A thumb presses this button 2.5 mm with about 50 N to open a 230 V wire clamp, and the clamp's spring returns it. It works in a pocket 9.2 mm wide; from the pocket's back wall (x = 0) and floor (z = 0), a shelf 2.4 mm above the floor reaches x = 5.8, the spring's leg leans 28° from vertical and is to be pressed at x = 10.2, z = 13.8, and in front of it a metal bar with a neck 4.4 mm wide comes down, its flared end reaching x = 13.5 at z = 7. The wire rises on the centre line at x = 9.4 through a 4.3 mm entry, the front cover's inner face is at x = 14.6 with a window 7.8 mm wide and 12.5 mm high from the floor, a cover rib lies above z = 14.7, and the surrounding front face is at x = 19.1, slants back below z = 9.8 and is recessed to x = 16.1 round the window, so that the thumb can follow; 60,000 a year.

The force has to pass round the bar and the wire, so the button carries two prongs, 5 mm apart. They clear the 4.4 mm neck by 0.3 mm a side and also wall the wire's way. Their tips are rounded to 0.5 mm where they slide on the spring.

Below them, runners 12 mm long slide between floor and shelf and limit tilt. They end 2.5 mm from the back wall, so they stop the stroke there and the spring isn't overbent.

Across the prongs the part is 8.8 mm wide and the window 7.8 mm, which makes shoulders that keep it in. An apron laps 1.8 mm above the window's top edge. A hollow behind the button makes room for the bar's flared end.

PA6 V0 slides well and is flame-retardant. The part is injection moulded, parted at the shoulders, and the domed button stands 0.5 mm proud of the front's upper part.

The part in build123d (millimetres):

```python
"""Pusher. The pocket's back wall lies at x = 2.4 here, and its floor at z = 25.7."""

from math import cos, radians, sin
from build123d import *

PLATE = 2.4
WALL = 1.7
WEB = 1.4
DRAFT = 0.5
SEAM_X = 17
SILL_Z = 24
FLOOR_Z = SILL_Z + WALL
PUSHER_W, PUSHER_TOP, PUSHER_X, CROWN_Z, CROWN_R, STROKE = 7.4, 38, 22, 32, 12, 2.5  # the stroke opens the jaw 2.25
RUNNER_H = 2.4
APRON_T = 0.8
APRON_TOP = 40
SHELF_Z = FLOOR_Z + RUNNER_H + WEB
BAR_T = 0.8
BAR_W = 8.8
BAR_X = 12.8
BAR_TOP = 46.9
BAR_NECK = 4.4
NECK_Z = 40.3
FLARE_Z = 36.6
SPRING_T = 0.5
SPRING_R = 2
SPRING_LEAN = 28
LOOP_X, LOOP_Z = PLATE + BAR_T + SPRING_T + SPRING_R, SHELF_Z + SPRING_T + SPRING_R
PRONG_TOP, PRONG_R, PRONG_Y = NECK_Z - 0.3, 0.5, BAR_NECK / 2 + 0.3


def span(u0, u1, v0, v1, mode=Mode.ADD):
    """A rectangle between bounds, in the open sketch."""
    with Locations(((u0 + u1) / 2, (v0 + v1) / 2)):
        Rectangle(abs(u1 - u0), abs(v1 - v0), mode=mode)


def step(point, length, angle):
    return point[0] + length * cos(radians(angle)), point[1] + length * sin(radians(angle))


def prong_tip():
    """Where the pusher's prongs end, on the spring's leg."""
    lean = radians(SPRING_LEAN)
    return LOOP_X + (SPRING_R + SPRING_T + PRONG_R + (PRONG_TOP - PRONG_R - LOOP_Z) * sin(lean)) / cos(lean) - PRONG_R


def pusher_hollow():
    """Room for the bar's flared end."""
    with BuildPart() as hollow:
        with BuildSketch(Plane.YZ.offset(SEAM_X)):
            with Locations((0, FLARE_Z - 3.3)):
                RectangleRounded(2 * PRONG_Y, 6, 0.5)
        extrude(amount=1.9, taper=1)
    return hollow.part


seam = Plane.YZ.offset(SEAM_X)
with BuildPart() as pusher:
    with BuildSketch(seam):
        with Locations((0, (FLOOR_Z + PUSHER_TOP) / 2)):
            RectangleRounded(PUSHER_W, PUSHER_TOP - FLOOR_Z, 2.5)
    extrude(amount=PUSHER_X - SEAM_X + 1, taper=1)
    with Locations(Plane.XZ * Pos(PUSHER_X - CROWN_R, CROWN_Z)):
        Cylinder(CROWN_R, 2 * PUSHER_W, mode=Mode.INTERSECT)
    fillet(pusher.faces().sort_by(Axis.X)[-1].edges(), 1.2)
    add(pusher_hollow(), mode=Mode.SUBTRACT)
    with BuildSketch(seam):  # prongs that wall the wire's way and pass the bar's neck, on long runners that end the stroke
        for s in (-1, 1):
            span(s * PRONG_Y, s * BAR_W / 2, FLOOR_Z, NECK_Z)
    extrude(amount=PLATE + STROKE - SEAM_X, taper=DRAFT)
    with BuildSketch(Plane.XZ) as side:
        nose, heel = (prong_tip(), PRONG_TOP), (prong_tip(), FLOOR_Z + RUNNER_H)
        Polygon(heel, nose, step(nose, SEAM_X, DRAFT), (SEAM_X, BAR_TOP), (0, BAR_TOP), step(heel, heel[0], 180 + DRAFT), align=None)
        fillet(side.vertices().filter_by_position(Axis.X, LOOP_X, BAR_X), PRONG_R)
    extrude(amount=BAR_W, both=True, mode=Mode.SUBTRACT)
    with BuildSketch(seam):  # apron that laps the window's edge from behind
        span(-BAR_W / 2, BAR_W / 2, FLARE_Z + 0.5, APRON_TOP)
    extrude(amount=-APRON_T, taper=DRAFT)

result = pusher.part
```
